Housing for a stirrer's mains speed control, 300 a year, on a post at reading height. Datum: middle of the front; across, up, in (mm).

Front: display 50.3 x 19 at (-37, 84); snap-in switch, 20 mm hole, at (65, -95); M7 potentiometer at (-57, -92), with a locating tab 7.8 to the side. A 144 x 130 circuit board stands 8 behind the front on M3 fixings at (±67, -18), (±67, 102) and (0, -18).

Floor, 122.5 down: three M4 screws on a 26 circle round the post, 48 in; motor socket, 20 thread, at (42, 26 in); cord grip, 11.1 x 10, at (66, 55 in); fuse holder, 12 thread, at (-62, 56 in); M4 earth stud at (-28, 30 in). A 4 mm plate stiffens the floor inside.

The flat back cover has M3 screws at (±85, ±100). The top may be pushed with 73 N. Ethanol wipes.

At 300 a year a press tool would never pay, so I fold the case from 2 mm DC01 sheet, laser cut with all its openings. It is earthed metal around mains parts, and powder coating stands up to wiping.

Front and four walls are one blank, 190 x 245 x 75 mm when folded. The corners are welded, so the floor takes the post's load together with the walls. The two long sides turn in again by 16 mm at the back, which stiffens them and gives the cover's nuts a seat.

The motor socket, cord grip and fuse holder get holes with two flats, and the switch a notch, so none can turn when it is tightened or pulled. The potentiometer's tab has its own 3 mm hole. Board and cover fixings are clinched into 4.2 mm holes, as 2 mm sheet is thin for M3 threads.

CAD program (CadQuery, mm):

```python
"""Case. Its front lies at z = 0. The four corner seams are welded shut and dressed; they are drawn open"""

from math import cos, radians, sin
import cadquery as cq

CORNER_GAP = 0.2  # where folded flanges meet
COLUMN_X = 137
CASE_W, CASE_H, CASE_D, CASE_T, CASE_RETURN = 190, 245, 75, 2, 16
CASE_X = 89
SPIGOT_PCD = 26
DISPLAY_AT, DISPLAY_W, DISPLAY_H = (-37, 84), 50.3, 19
SWITCH_AT = (65, -95)
SWITCH_HOLE = 20
SWITCH_KEY = 2
POT_AT, POT_HOLE, POT_TAB, TAB_HOLE = (-57, -92), 7.3, 7.8, 3
GX_AT, CORD_AT, FUSE_AT, EARTH_AT = (42, 26), (66, 55), (-62, 56), (-28, 30)  # in the floor: across, in
GX_D = 20
GRIP_HOLE = 11.1
FUSE_D = 12
GX_FLATS, GRIP_FLATS, FUSE_FLATS = 19, 10, 11.2  # across their double-D cut-outs
SPIGOT_AT = (0, COLUMN_X - CASE_X)
BOARD_UP = 42
BOARD_HOLES = [*[(x, y) for x in (-67, 67) for y in (-60, 60)], (0, -60)]  # the fifth backs the terminals
CLINCH_HOLE = 4.2  # M3 self-clinching standoffs and nuts
COVER_SCREWS = [(x, y) for x in (-85, 85) for y in (-100, 100)]
SPIGOT_SCREWS = [(SPIGOT_PCD / 2 * cos(radians(a)), SPIGOT_PCD / 2 * sin(radians(a))) for a in (60, 180, 300)]
SPIGOT_HOLES = [(SPIGOT_AT[0] + y, SPIGOT_AT[1] + x) for x, y in SPIGOT_SCREWS]


def folded_box(w, h, depth, t):
    """A sheet at z = 0 with four flanges folded up at a radius of t; those at +-x lap the ends of the others."""
    box = cq.Workplane("XY")
    for plane, span, bend_l, wall_l in (("XZ", w, h - 4 * t, h), ("YZ", h, w - 4 * t, w - 2 * (t + CORNER_GAP))):
        s = span / 2
        channel = (
            cq.Workplane(plane)
            .moveTo(-s, depth)
            .vLineTo(2 * t)
            .tangentArcPoint((-s + 2 * t, 0), relative=False)
            .hLineTo(s - 2 * t)
            .tangentArcPoint((s, 2 * t), relative=False)
            .vLineTo(depth)
            .hLineTo(s - t)
            .vLineTo(2 * t)
            .tangentArcPoint((s - 2 * t, t), relative=False)
            .hLineTo(-s + 2 * t)
            .tangentArcPoint((-s + t, 2 * t), relative=False)
            .vLineTo(depth)
            .close()
            .extrude(bend_l / 2, both=True)
        )
        walls = (
            cq.Workplane(plane)
            .pushPoints([(x, depth / 2 + t) for x in (-s + t / 2, s - t / 2)])
            .rect(t, depth - 2 * t)
            .extrude(wall_l / 2, both=True)
        )
        box = box.add(channel) if not box.vals() or plane == "XZ" else box.union(channel)
        box = box.union(walls)
    return box


def panel_openings(depth):
    return (
        cq.Workplane("XY")
        .moveTo(*DISPLAY_AT)
        .rect(DISPLAY_W + 1.2, DISPLAY_H + 1.2)
        .extrude(depth)
        .moveTo(*SWITCH_AT)
        .circle(SWITCH_HOLE / 2)
        .extrude(depth)
        .moveTo(SWITCH_AT[0], SWITCH_AT[1] + SWITCH_HOLE / 2)  # notch for its key
        .rect(SWITCH_KEY + 0.4, 2)
        .extrude(depth)
        .moveTo(*POT_AT)
        .circle(POT_HOLE / 2)
        .extrude(depth)
    )


def floor_openings(depth):
    floor = cq.Workplane("XZ", origin=(0, -CASE_H / 2 + depth, 0))
    openings = floor.pushPoints([EARTH_AT]).circle(4 / 2).extrude(depth)
    openings = openings.union(floor.pushPoints(SPIGOT_HOLES).circle(4.5 / 2).extrude(depth))
    for place, d, across in ((CORD_AT, GRIP_HOLE, GRIP_FLATS), (GX_AT, GX_D + 0.2, GX_FLATS), (FUSE_AT, FUSE_D + 0.2, FUSE_FLATS)):
        flats = floor.pushPoints([place]).rect(d + 2, across).extrude(depth)
        openings = openings.union(floor.pushPoints([place]).circle(d / 2).extrude(depth).intersect(flats))
    return openings


t = CASE_T
case = folded_box(CASE_W, CASE_H, CASE_D - 2 * t, t)

# returns for the back cover
returns = (
    cq.Workplane("XZ")
    .moveTo(CASE_W / 2 - CASE_RETURN, CASE_D - t)
    .hLineTo(CASE_W / 2 - 2 * t)
    .tangentArcPoint((CASE_W / 2 - t, CASE_D - 2 * t), relative=False)
    .vLineTo(CASE_D / 2)
    .hLineTo(CASE_W / 2)
    .vLineTo(CASE_D - 2 * t)
    .tangentArcPoint((CASE_W / 2 - 2 * t, CASE_D), relative=False)
    .hLineTo(CASE_W / 2 - CASE_RETURN)
    .close()
    .extrude(CASE_H / 2 - 2 * t, both=True)
)
case = case.union(returns).union(returns.mirror("YZ"))

case = case.union(
    cq.Workplane("XY", origin=(0, 0, CASE_D - 2 * t))
    .rarray(1, CASE_H - t, 1, 2)
    .rect(CASE_W - 2 * (t + CORNER_GAP), t)
    .extrude(2 * t)
)

case = case.cut(panel_openings(t)).cut(floor_openings(t))
case = case.cut(cq.Workplane("XY").moveTo(POT_AT[0] + POT_TAB, POT_AT[1]).circle(TAB_HOLE / 2).extrude(t))
case = case.cut(
    cq.Workplane("XY").pushPoints([(x, y + BOARD_UP) for x, y in BOARD_HOLES]).circle(CLINCH_HOLE / 2).extrude(t)
)
case = case.cut(
    cq.Workplane("XY", origin=(0, 0, CASE_D - t)).pushPoints(COVER_SCREWS).circle(CLINCH_HOLE / 2).extrude(t)
)

result = case
```
